A depth camera has to look forward over a laser scanner on a rental robot's deck. Design what holds it. Datum: deck top on the scanner's axis; x to the rear, y sideways, z up, mm.

The scanner is 77 square and 38.5 high, and scans all round at z 28. You may block up to 20 degrees of its view on each side, behind it only.

The camera is 97 wide, 29.5 high and weighs 0.09 kg. Its back face stands at x 25, centred on z 79.25, with M4 threads at y ±37.5. Nothing may rise above its top at z 94.

The deck offers Ø4 holes at (62.6,±34.1) and (73.9,±36.6), screwed from below with M3. The camera's lead drops through the deck at (52,12), in a grommet Ø25.

Someone will grab the camera: 50 N, from any side. 400 a year.

A push of 50 N at z 79 puts 4 N m into the feet, and the scanner allows only slim legs. That calls for steel: S355, 1.5 mm, laser cut, folded and powder coated. I estimate that it begins to yield at about 50 N, so there is no margin and it needs a test. The same shape in 5052 aluminium, at 190 MPa instead of 355, would give way near 27 N.

It is one folded piece. A back plate slopes at 45 degrees, and its top edge folds down to form the camera's seat, with 4.5 mm holes. On each side a slanted rib joins the back to a leg; the bend between them makes an angle section, stiffer than a flat strip. Leg and rib together stand in about 13 degrees of the scan.

The feet turn inward, 13 mm wide, with 4.2 mm holes for pressed-in M3 nuts. The space between them stays free for the lead.

The part in FreeCAD (millimetres):

```python
"""Camera bracket. A sloping back whose top is folded down behind the camera; at each side a slanted rib, a windowed leg and a foot.

Drawn in the robot's frame, whose axes run the same way as the brief's: the brief's datum lies at (-19, 0, 103)."""

import math
import FreeCAD as App
import Part
from FreeCAD import Vector

T, BEND_R, CORNER_R = 1.5, 1.5, 1.5
CLEAR_M4 = 4.5
CLINCH_HOLE = 4.2
DECK_Z = 103
CAMERA_X = -17
CAMERA_TOP = 197
CAMERA_H = 29.5
CAMERA_DEPTH = 23
CAMERA_SCREW_PITCH = 75
CAMERA_Z, CAMERA_BACK = CAMERA_TOP - CAMERA_H / 2, CAMERA_X + CAMERA_DEPTH
HEEL, BRACKET_SLOPE, LEG_SPLAY = (62.2, 46.6, 111.5), 56.3, 12.4
LEG_TOP_Z, RIB_W, RIB_NOOK = 172.5, 9, 4
BACK_SLOPE, BACK_HALF, BACK_Z, BRACKET_NECK = 45, 29, (165, 188), 2  # the plate between the ribs
LEG_OUTLINE = [(9, LEG_TOP_Z, 1), (9, 168, 1), (15.5, 167.5, 2), (34.5, 139.5, 3), (29, 119, 3), (37, 106.5)]  # x, z, radius
LEG_WINDOW = [(40.5, 132.5, 1.5), (37.3, 120.3, 1.5), (43.2, 112.4, 1.5), (53.7, 112.4, 1.5)]
LEG_WINDOW_Z = (117.5, 137.5)  # where the window runs through the bend
FOOT_X, FOOT_W, FOOT_NUTS, FOOT_NUT_IN = (37, 58), 13, (5, 16.5), 8.2
EAR_Y, EAR_Z = 42, (171, 188.5)
SIDES = (-1, 1)


def tan(degrees):
    return math.tan(math.radians(degrees))


def cos(degrees):
    return math.cos(math.radians(degrees))


def angle_between(a, b):
    """The angle between two vectors, in degrees."""
    return math.degrees(a.getAngle(b))


def make_plane(origin, x_dir, z_dir):
    """A plane, as the placement of its axes."""
    return App.Placement(origin, App.Rotation(x_dir, z_dir.cross(x_dir), z_dir, "ZXY"))


def axes(plane):
    """The x, y and z directions of a plane."""
    return [plane.Rotation.multVec(v) for v in (Vector(1, 0, 0), Vector(0, 1, 0), Vector(0, 0, 1))]


def both_sides(half):
    """An outline from its half at +u."""
    return [*half, *[(-p[0], *p[1:]) for p in reversed(half)]]


def outline(plane, points):
    """A polygon on a plane; a third number rounds that corner."""
    corners = [plane.multVec(Vector(p[0], p[1], 0)) for p in points]
    pieces = []  # the start, the end and the arc of each corner
    for i, p in enumerate(points):
        corner = corners[i]
        if len(p) > 2:
            u = (corners[i - 1] - corner).normalize()
            v = (corners[(i + 1) % len(corners)] - corner).normalize()
            half_angle = u.getAngle(v) / 2
            reach = p[2] / math.tan(half_angle)
            middle = corner + (u + v).normalize() * (p[2] / math.sin(half_angle) - p[2])
            start, end = corner + u * reach, corner + v * reach
            pieces.append((start, end, Part.Arc(start, middle, end).toShape()))
        else:
            pieces.append((corner, corner, None))
    edges = []
    for i, (start, end, arc) in enumerate(pieces):
        if arc:
            edges.append(arc)
        following = pieces[(i + 1) % len(pieces)][0]
        if end.distanceToPoint(following) > 1e-6:
            edges.append(Part.LineSegment(end, following).toShape())
    return Part.Face(Part.Wire(edges))


def plate(plane, points):
    """A face of a sheet piece; the metal lies behind the plane."""
    return outline(plane, points).extrude(axes(plane)[2] * -T)


def pierce(part, plane, places, diameter):
    """Round holes through a face of a sheet piece."""
    down = axes(plane)[2] * -1
    return part.cut([Part.makeCylinder(diameter / 2, T, plane.multVec(Vector(*p)), down) for p in places])


def hinged(face, a, b, angle):
    """The plane of a flange on the edge a to b of a face, which lies to the edge's right: x along the edge, y down the flange."""
    start = face.multVec(Vector(*a))
    along = (face.multVec(Vector(*b)) - start).normalize()
    return make_plane(start, along, App.Rotation(along, -angle).multVec(axes(face)[2]))


def fold(part, face, a, b, angle, points, spans=None):
    """The part with a flange and its bend, and the flange's plane. spans: the stretches of the edge that are bent."""
    flange, length, outer = hinged(face, a, b, angle), math.dist(a, b), BEND_R + T
    part = part.fuse(plate(flange, points))
    along, normal = axes(flange)[0], axes(face)[2]
    setback, out = outer * tan(angle / 2), normal.cross(along)
    section = make_plane(flange.Base - out * setback - normal * outer, normal, along * -1)
    wedge = [(0, 0), *[polar(r, d) for r, d in ((outer + T, 0), ((outer + T) / cos(angle / 2), angle / 2), (outer + T, angle))]]
    part = part.cut(outline(section, wedge).extrude(along * length))
    bends = []
    for start, end in spans or [(0, length)]:
        o1, o2, o3, i1, i2, i3 = [
            section.multVec(Vector(*polar(r, d))) + along * start for r in (outer, BEND_R) for d in (0, angle / 2, angle)
        ]
        arc = Part.Wire([
            Part.Arc(o1, o2, o3).toShape(),
            Part.LineSegment(o3, i3).toShape(),
            Part.Arc(i3, i2, i1).toShape(),
            Part.LineSegment(i1, o1).toShape(),
        ])
        bends.append(Part.Face(arc).extrude(along * (end - start)))
    return part.fuse(bends).removeSplitter(), flange


def polar(r, degrees):
    return r * cos(degrees), r * cos(90 - degrees)


def beside(a, b, distance):
    """The line from a to b, moved to its right."""
    step = (Vector(*b) - Vector(*a)).normalize() * distance
    return [(p[0] + step.y, p[1] - step.x) for p in (a, b)]


def tab(length, height, corner=CORNER_R):
    """The outline of a square flange."""
    return [(0, 0), (length, 0), (length, height, corner), (0, height, corner)]


def on(plane, points):
    """Points of the robot's frame, on a plane."""
    local = [plane.inverse().multVec(Vector(*p)) for p in points]
    return [(p.x, p.y) for p in local]


def leg_point(x, z, side, inward=0):
    """A point on the outer face of a leg of the bracket, or inward of it."""
    return Vector(x + inward * cos(90 - LEG_SPLAY), side * (HEEL[1] + (x - HEEL[0]) * tan(LEG_SPLAY) - inward * cos(LEG_SPLAY)), z)


def slope_point(z, side):
    """The corner between a leg of the bracket and its rib."""
    return leg_point(HEEL[0] - (z - HEEL[2]) / tan(BRACKET_SLOPE), z, side)


FOOT_SCREWS = [tuple(leg_point(FOOT_X[0] + d * cos(LEG_SPLAY), 0, j, FOOT_NUT_IN))[:2] for j in SIDES for d in FOOT_NUTS]
RIDGE_Z = HEEL[2] + (HEEL[0] - CAMERA_BACK) * tan(BRACKET_SLOPE)
BRACKET_BACK = make_plane(Vector(CAMERA_BACK, 0, RIDGE_Z), Vector(0, 1, 0), Vector(cos(90 - BACK_SLOPE), 0, cos(BACK_SLOPE)))


def shoulder(side):
    """The ends of the corner between the bracket's back and a rib; it aims at the end of the ridge."""
    ridge, (low, high) = slope_point(RIDGE_Z, side), (RIDGE_Z - z for z in BACK_Z)
    corner = Vector(CAMERA_BACK + low / tan(BACK_SLOPE), side * BACK_HALF, BACK_Z[0])
    return [corner, ridge + (corner - ridge) * (high / low)]


back, land = BRACKET_BACK, 3 * T
edge = on(back, shoulder(1))
lower, upper = beside(*edge, -BRACKET_NECK)
half = upper[0]
bracket = plate(back, both_sides([(half, 0), (*upper, 0.8), *edge[::-1], lower]))
for side in SIDES:
    (bottom, top), heel, crown = shoulder(side), slope_point(HEEL[2], side), slope_point(LEG_TOP_Z, side)
    a, b = on(back, [bottom, top][::-side])
    angle = angle_between(axes(back)[2], (heel - bottom).cross(top - bottom) * side)
    rib = hinged(back, a, b, angle)
    _, rib_y, rib_z = axes(rib)
    outer, inward = rib_y * T, rib_z.cross(crown - heel).normalize() * side
    *root, nook, head, tail, toe = on(rib, [bottom + outer, bottom, top, top + outer, crown + inward * RIB_NOOK, crown, heel, heel + inward * RIB_W])
    bracket, rib = fold(bracket, back, a, b, angle, [*root, (*nook, RIB_NOOK / 2), head, tail, (*toe, CORNER_R)])
    a, b = on(rib, [heel, crown][::-side])
    angle = angle_between(rib_z, leg_point(0, 0, side, -1) - leg_point(0, 0, side))
    leg = hinged(rib, a, b, angle)

    def on_leg(points):
        return [(*on(leg, [leg_point(*p[:2], side)])[0], *p[2:]) for p in points]

    low, high, start, end = [u for u, _ in on(leg, [slope_point(z, side) for z in (*LEG_WINDOW_Z, HEEL[2], LEG_TOP_Z)])]
    sole = [(x, DECK_Z) for x in FOOT_X]
    front = on_leg([*LEG_OUTLINE, *sole, (FOOT_X[1], LEG_OUTLINE[-1][1])])
    bracket, leg = fold(bracket, rib, a, b, angle, [(start, land), (start, 0), (end, 0), (end, land), *front], spans=[sorted((start, low)), sorted((high, end))])
    window = [(low, land), (low, T / 2), (high, T / 2), (high, land), *on_leg(LEG_WINDOW)]
    bracket = bracket.cut(plate(leg, window))
    bracket, foot = fold(bracket, leg, *on_leg(sole)[::side], 90, tab(math.dist(*on_leg(sole)), FOOT_W))
    bracket = pierce(bracket, foot, on(foot, [(*p, 0) for p in FOOT_SCREWS if p[1] * side > 0]), CLINCH_HOLE)
hem, drop = (RIDGE_Z - z for z in EAR_Z)
ears = both_sides([(half, 0), (half, drop + T, 0.7), (half + T, drop + T, 0.7), (half + T, drop, 0.7), (EAR_Y, drop, 2), (EAR_Y, hem, 2)])
bracket, seat = fold(bracket, back, (-half, 0), (half, 0), 90 + BACK_SLOPE, [(half + p[0], *p[1:]) for p in ears])
bracket = pierce(bracket, seat, on(seat, [(0, j * CAMERA_SCREW_PITCH / 2, CAMERA_Z) for j in SIDES]), CLEAR_M4)

result = bracket.removeSplitter()
Part.show(result)
```
